The washing head of a facade robot slides on two rods and swivels on an upright pin. One part joins the rods and holds the pin. 50 a year, in spray.

Datum: the pin's axis, at mid-height.

- The rods are 16 mm in diameter, 70 mm to each side, level, and come from the robot's side. Their ends have M8 threads 15 mm deep.
- A spring round each rod, 21 mm outside and 18 mm inside, pushes the part outward with 15 to 32 N.
- The pin is 10 mm. It runs in two pressed-in bushes, 12 mm outside and 9 mm long, each with a flange 18 mm wide and 1 mm thick.
- The head's channel embraces the part. Its opening is 34 mm high, with some extrusion scatter, and its web lies 23 mm beyond the pin.
- The swivel must stop at 7° each way.
- The head weighs about 9 kg, at most 149 mm beyond the pin.

The bar locates two rods and a pin square to each other, so it is milled from 6061-T6 bar and anodised.

Its height is 31 mm. With two bush flanges that makes 33 mm, which leaves 1 mm for the channel's scatter. It is 20 mm thick and 210 mm long, so its ends meet the channel's web at about 7° and act as the swivel stops.

The head's weight tips the pin: 90 N × 149 mm = 13.4 N m. Over 22 mm between bush centres that is about 610 N on each bush, or 7 MPa on its 10 × 9 mm bore.

Each rod enters a 16.25 mm seat, 3 mm deep, and the spring bears on the face round it. The M8 screw heads sink 8.5 mm into the other face, out of the swinging channel's way. Four 16 mm holes lighten the bar between pin and rods.

The model, in CadQuery:

```python
"""Crossbar. The origin is the middle of the face that the rods enter, and z points away from the robot: the upright pin runs along y, at z = 10."""

import cadquery as cq

CLEAR = {3: 3.4, 4: 4.5, 5: 5.5, 6: 6.6, 8: 9, 12: 13}
GUIDE_X = 70
ROD_SEAT = 3
ROD_SEAT_D = 16.25
BAR_LENGTH, BAR_T, BAR_H, BAR_BORE, BAR_SCREW_D, BAR_SCREW_SINK = 210, 20, 31, 12, 14, 8.5  # with its bushes, 1 less than the extruded channel's opening
BAR_HOLE, BAR_HOLE_X = 16, (24, 46)
BOTH = (1, -1)

rods = [(s * GUIDE_X, 0) for s in BOTH]
bar = (
    cq.Workplane("XY")
    .box(BAR_LENGTH, BAR_H, BAR_T, centered=(True, True, False))
    .faces(">Z")
    .workplane(origin=(0, 0, BAR_T))
    .pushPoints(rods)
    .cboreHole(CLEAR[8], BAR_SCREW_D, BAR_SCREW_SINK)
    .faces("<Z")
    .workplane(origin=(0, 0, 0))
    .pushPoints(rods)
    .hole(ROD_SEAT_D, ROD_SEAT)
    .faces(">Z")
    .workplane(origin=(0, 0, BAR_T))
    .pushPoints([(s * x, 0) for s in BOTH for x in BAR_HOLE_X])
    .hole(BAR_HOLE)
)
for side in (">Y", "<Y"):
    bar = (
        bar.faces(side)
        .workplane(origin=(0, 0, BAR_T / 2))
        .cskHole(BAR_BORE, BAR_BORE + 0.6, 90)
    )

result = bar
```
